Behind the wing, the cabin of our small white foam airplane slopes down to the tail cone. It should look as if there were a dark window in that slope. Nothing needs to be seen through it, as there is only foam behind.

The panel is flat and slopes at 23 degrees. Measured up the slope from its foot, the wing's trailing edge stands at 19.5 mm. The body is 36 mm wide at the foot and 38 at the top. Its side edges are rounded over the outer 6 mm at the foot and the outer 3.6 mm at the top, and the window should keep to the flat part. It sees sun, damp grass and fingers, and carries no load. Every gram behind the wing counts. Make it quick to apply on the line: 100,000 a year.

This is a matter of looks, so the lightest answer is a dark patch. Paint would need a mask and drying time on every fuselage. Self-adhesive PVC film, 0.2 mm thick and die-cut on its liner, goes on in one move and weighs about 0.1 g.

The patch follows the panel. It starts 0.8 mm above the foot and ends at 18.3 mm, which leaves 1.2 mm of white behind the wing's trailing edge and hides small errors in placing. Its width grows from 24.6 mm at the foot to 30.4 mm at the top, along the borders of the flat area, so the film hardly has to bend.

The lower corners have a 5 mm radius. That keeps them off the body's rounded edges and leaves no sharp tip for a finger to lift. The upper corners, close to the wing, have 1 mm.

CAD program (CadQuery, mm):

```python
"""Rear window."""

import cadquery as cq

FILM = 0.2  # window patches
REAR_WINDOW, REAR_WINDOW_CORNER = [(15.2, 18.3), (12.3, 0.8)], 5  # half width, distance up the slope

(top_half, top), (foot_half, foot) = REAR_WINDOW

film = (
    cq.Workplane("XY")
    .polyline([(foot_half, foot), (top_half, top), (-top_half, top), (-foot_half, foot)])
    .close()
    .extrude(FILM)
    .edges("|Z and <Y")
    .fillet(REAR_WINDOW_CORNER)
    .edges("|Z and >Y")
    .fillet(1)
)

result = film
```
